Three digit rings inside a pipette's handle are read through an opening in its side, and this part closes that opening, flush with the handle's curved skin, 14.0 mm from the handle's axis at mid-height. The opening is a pocket of 7.8 × 29.7 mm down to a ledge 12.5 mm from the axis, then a hole of 6.0 × 27.9 mm through to a round bore, whose wall lies 10.8 mm from the axis at the upper end of the hole and 11.1 mm at the lower; nothing may come nearer the axis than 9.3 mm, where the rings turn. It is fitted from outside by hand, wiped with ethanol and autoclaved at 121 °C, and 10,000 are needed a year.

The digits must stay readable, so the part is clear polycarbonate, moulded in a polished tool. The pane is 7.6 × 29.5 mm, which leaves about 0.1 mm all round in the pocket. Its back lies flat on the ledge and its front follows the handle's skin, so it is about 1.5 mm thick in the middle and a little thinner at the long edges.

It fastens itself. A leg 3 mm wide and 1 mm thick at each end passes through the hole and hooks behind the wall with a 0.45 mm barb. Because the bore tapers, the two barbs stand at different depths, each with 0.15 mm of play behind the curved wall in the middle and about 0.05 mm at its edges. The legs end at least 9.6 mm from the axis, clear of the rings.

That room keeps the legs under 3 mm long, so they are stiff. The snap force and the strain at their roots have to be tested.

The model, in CadQuery:

```python
"""Window. Lies along z, its face toward -y; a barbed leg at each end hooks behind the body's wall."""

from math import radians, tan
import cadquery as cq

DRAFT = 0.6
HANDLE_HALF, SPINE_X = 14.5, 26.5  # half depth
BELLY = [(0, 15.6), (20, 16.7), (40, 18.1), (60, 19.2), (80, 19.6), (100, 19), (120, 17.7), (140, 16.6), (165, 16)]
WINDOW_W, WINDOW_L, WINDOW_Z, LEDGE_Y, LEDGE = 7.6, 29.5, 56.2, 12.5, 0.8
LEG_Z, LEG_W = WINDOW_L / 2 - LEDGE - 0.1, 3  # the window's legs
BORE_D = 22.8
CARTRIDGE_Z = 12.5


def lean(length, taper=DRAFT):
    """What a drafted wall moves in over this length."""
    return abs(length) * tan(radians(taper))


def bore_at(height):
    return BORE_D - 2 * lean(height - CARTRIDGE_Z)


def barb_at(way):
    """How far from the axis the window's upper (1) or lower (-1) barb catches."""
    return bore_at(WINDOW_Z + way * LEG_Z) / 2 - 0.15


def column():
    """The handle's shaft: an elliptic front, flanks that close in, a narrow spine."""
    sections = []
    for z, front in BELLY:
        y, x = HANDLE_HALF - lean(z * 0.85), SPINE_X - lean(z * 0.7)
        flank = [(0, y), (7, y - 1.3), (14, y - 3.4), (x - 5, y - 5.2), (x - 1.2, y - 7.6)]
        section = (
            cq.Workplane("XY", origin=(0, 0, z))
            .ellipseArc(front, y, 90, 270, startAtCurrent=False)
            .spline([*flank, (x, 0), *[(u, -v) for u, v in flank[::-1]]], tangents=[(1, 0), (-1, 0)])
            .wire()
        )
        sections.append(section.val())
    return cq.Workplane(obj=cq.Solid.makeLoft(sections))


result = (
    cq.Workplane("XZ", origin=(0, -LEDGE_Y, 0))
    .rect(WINDOW_W, WINDOW_L)
    .extrude(15 - LEDGE_Y, taper=DRAFT)
    .intersect(column().translate((0, 0, -WINDOW_Z)))
)

for way in (-1, 1):
    y = -barb_at(way)
    leg = [(-LEDGE_Y, -1), (y + 1, -0.9), (y + 1, -0.1), (y, 0.45), (y, 0), (-LEDGE_Y, 0)]
    result = result.union(
        cq.Workplane("YZ")
        .polyline([(u, way * (LEG_Z + v)) for u, v in leg])
        .close()
        .extrude(LEG_W / 2, both=True)
    )
```
